A fitter opens a small hatch in a robot's connection box to reach the brake release buttons. Between hatch and box we need a seal against dust and splashes. It should survive many openings and some oil.

From the centre of the opening: the opening in the 3 mm steel plate is 114 mm high and 144 mm wide, with 8 mm corners. The hatch is a flat 2 mm sheet, 152 × 182 mm, with 14 mm corners. Four M5 screws hold it, 66 mm above and below the centre and 81 mm to either side. The seal must not hang into the opening, where hands go in and out. 1,200 a year.

Both faces are flat, so a flat ring will do, die cut from sheet. NBR is the choice because of the oil.

The ring has the hatch's outline and is 18 mm wide. Its window is 116 × 146 mm, 1 mm larger than the opening on every side. Its corners are rounded by 9 mm, which leaves them 1 mm clear as well; with 14 mm, like the hatch's, about 1 mm of rubber would hang into each corner, where none may. The four 11 mm holes lie in the ring's corners, 10 mm in from the lines of both outer sides, which leaves about 3 mm of sponge toward the rounded outer corner and 9.5 toward the window. M5 screws are too loose in them to keep the ring in place while the hatch is fitted, so the sheet has a self-adhesive back, and the ring is stuck to the inside of the hatch.

The sheet is soft closed-cell NBR sponge, 2 mm thick, that yields by 25 % at 35 kPa or less. Solid rubber won't do under a thin hatch. A ring of it 1.5 mm thick, squeezed by 20 %, pushes back with about 0.9 MPa, or 16 N on each millimetre of the ring's length, and that would bow the hatch by some 14 mm between screws that stand 162 mm apart. So it would be pressed only near the screws, and dust and splashes could get in between them.

The sponge pushes back with about 0.6 N/mm and bows the hatch by about 0.5 mm, so with 1 mm left at the screws it stays squeezed all round. Tightened screws would crush it flat there, so each needs a stop. I ask the hatch's designer for these: four steel rings 1 mm thick, 6 mm inside and 10 outside, glued to the inside of the hatch round the screws' holes. The seal's own 11 mm holes fit round them. Even then I count on this seal for splashes and dust only, as asked, and not for immersion.

The model, in CadQuery:

```python
"""Hatch gasket."""

import cadquery as cq

SPONGE = 2  # soft closed-cell NBR with a self-adhesive back; stops on the hatch leave it 1 at the screws
HATCH_WIDE = 182
HATCH_HIGH = 152
CORNERS = ((1, 1), (-1, 1), (-1, -1), (1, -1))
HATCH_SCREWS = [(s * (HATCH_HIGH / 2 - 10), t * (HATCH_WIDE / 2 - 10)) for s, t in CORNERS]  # x up, y across, from the opening's centre


def hatch_outline(inset=0, r=14):
    return cq.Sketch().rect(HATCH_HIGH - 2 * inset, HATCH_WIDE - 2 * inset).vertices().fillet(r)


outline = hatch_outline()
thick = SPONGE
holes = cq.Workplane("XY").pushPoints(HATCH_SCREWS).circle(11 / 2).extrude(thick)  # round the stops, which are 10 across
window = hatch_outline(18, 9)  # 1 clear of the opening, in its 8 mm corners too

sheet = (
    cq.Workplane("XY")
    .placeSketch(outline)
    .extrude(thick)
    .cut(cq.Workplane("XY").placeSketch(window).extrude(thick))
    .cut(holes)
)

result = sheet
```
